Operators lean on the top front edge of a rack loader, which is a thin plastic cover. Three supports under it, 1,500 a year, pass the load to the edge of a 20 mm aluminium plate; any one may get 300 N at its front end. Take the plate's vertical front edge as datum for depth and its underside for height. Two M5 holes, 14 mm apart, lie in that edge at height 12. The cover's underside is 186.8 mm high at 12 mm in front of the edge and falls 2° toward the front, and its front wall's inner face is 92 mm out. In front of the middle support a steel hanger, 4 mm thick, is bonded to that face up to height 160. The support stands to the right of the holes, seen from the front, with its upright plane 22 mm from the nearer one.

The load hangs 85 mm in front of the plate, so the support is an upright web with a flange for the screws. One blank of 4 mm S355 steel, cut by laser and bent once, gives both; zinc plating protects it from spills.

The web's top edge follows the 2° slope, so it carries the cover along about 67 mm and not at one point. It ends 7 mm short of the front wall, which leaves 3 mm to the hanger at the middle support. Below, it tapers back toward the flange.

The flange is 40 mm high, and the web twists it: 300 N x 83 mm = 25 N m, and 3 x 25,000 / (40 x 4²) gives about 117 MPa. S355 yields in shear at about 205 MPa. How the flange bends round the screws needs a load test. The inner bend radius is 6 mm.

The model, in build123d:

```python
"""Fascia knee: the support under the cover, or fascia. The plate's front edge is y = -120, its underside z = 740, and the front lies toward -y."""

import math
from build123d import *

DECK = 930
BASE, BASE_T, BASE_FRONT = 760, 20, -120  # top of the base plates
UNDER = BASE - BASE_T
FASCIA_BACK = -125
FASCIA_RIGHT = -215
SHELL, DRAFT = 3, 3  # wall and draft of formed covers
CLEAR = {2: 2.4, 2.5: 2.9, 3: 3.4, 4: 4.5, 5: 5.5, 6: 6.6, 8: 9}
CUT = Mode.SUBTRACT


def grid(xs, ys):
    return [(x, y) for x in xs for y in ys]


def lean(high, draft=DRAFT):
    return high * math.tan(math.radians(draft))


def across(axis, a0, a1):
    return {"z": Plane.XY.offset(a0), "x": Plane.YZ.offset(a0), "y": Plane.XZ.offset(-a1)}[axis]


def rounds(d, a0, a1, at=((0, 0),), axis="z", mode=Mode.ADD):
    with BuildSketch(across(axis, a0, a1)) as plan:
        with Locations(*at):
            Circle(d / 2)
    extrude(plan.sketch, a1 - a0, mode=mode)


def holes(d, a0, a1, at=((0, 0),), axis="z"):
    rounds(d, a0, a1, at, axis, CUT)


def outline(points):
    """A face through (u, v) or (u, v, corner radius)."""
    corners = [Vector(*p[:2]) for p in points]
    edges, ends = [], []
    for k, p in enumerate(points):
        here = corners[k]
        a, b = (corners[k - 1] - here).normalized(), (corners[(k + 1) % len(points)] - here).normalized()
        if len(p) > 2 and p[2]:
            half = math.radians(a.get_angle(b)) / 2
            ends.append((here + a * (p[2] / math.tan(half)), here + b * (p[2] / math.tan(half))))
            edges.append(Edge.make_three_point_arc(ends[-1][0], here + (a + b).normalized() * (p[2] / math.sin(half) - p[2]), ends[-1][1]))
        else:
            ends.append((here, here))
    edges += [Edge.make_line(ends[k - 1][1], ends[k][0]) for k in range(len(ends)) if (ends[k - 1][1] - ends[k][0]).length > 1e-6]
    face = Face(Wire(edges))
    return face if face.normal_at().Z > 0 else -face


def prism(points, a0, a1, axis="z", mode=Mode.ADD):
    plane = across(axis, a0, a1)
    extrude(plane * outline(points), a1 - a0, dir=plane.z_dir, mode=mode)


def strip(line, t, r):
    """Outline of a bent strip: the metal lies left of the line."""
    points, near, far = [Vector(*p) for p in line], [], []
    lefts = [Vector(a.Y - b.Y, b.X - a.X).normalized() for a, b in zip(points, points[1:])]
    for k, p in enumerate(points):
        a, b = lefts[max(k - 1, 0)], lefts[min(k, len(lefts) - 1)]
        q, turn = p + (a + b) * (t / (1 + a.dot(b))), a.cross(b).Z
        radii = (0, 0) if abs(turn) < 1e-9 else (r + t, r) if turn > 0 else (r, r + t)
        near.append((p.X, p.Y, radii[0]))
        far.append((q.X, q.Y, radii[1]))
    return near + far[::-1]


def folded(line, t, a0, a1, axis, r=None, mode=Mode.ADD):
    prism(strip(line, t, r or t), a0, a1, axis, mode)


KNEE_BOLTS = grid((-36, -22), [BASE - 8])
HANGER_T = 4

# Stands under the loader fascia's top, where the operator leans, and is screwed to the plate's edge
rear, front = BASE_FRONT - 12, FASCIA_RIGHT + 10
top = lambda y: DECK - SHELL - lean(FASCIA_BACK - y, 2)
with BuildPart() as part:
    folded([(0, rear - 8), (0, BASE_FRONT), (-45, BASE_FRONT)], HANGER_T, UNDER, UNDER + 40, "z", 6)
    prism([(rear, UNDER), (rear, top(rear), 3), (front, top(front), 3), (front, 880, 20), (rear - 22, UNDER, 8)], -HANGER_T, 0, "x")
    holes(CLEAR[5], BASE_FRONT - HANGER_T, BASE_FRONT, KNEE_BOLTS, "y")

result = part.part
```
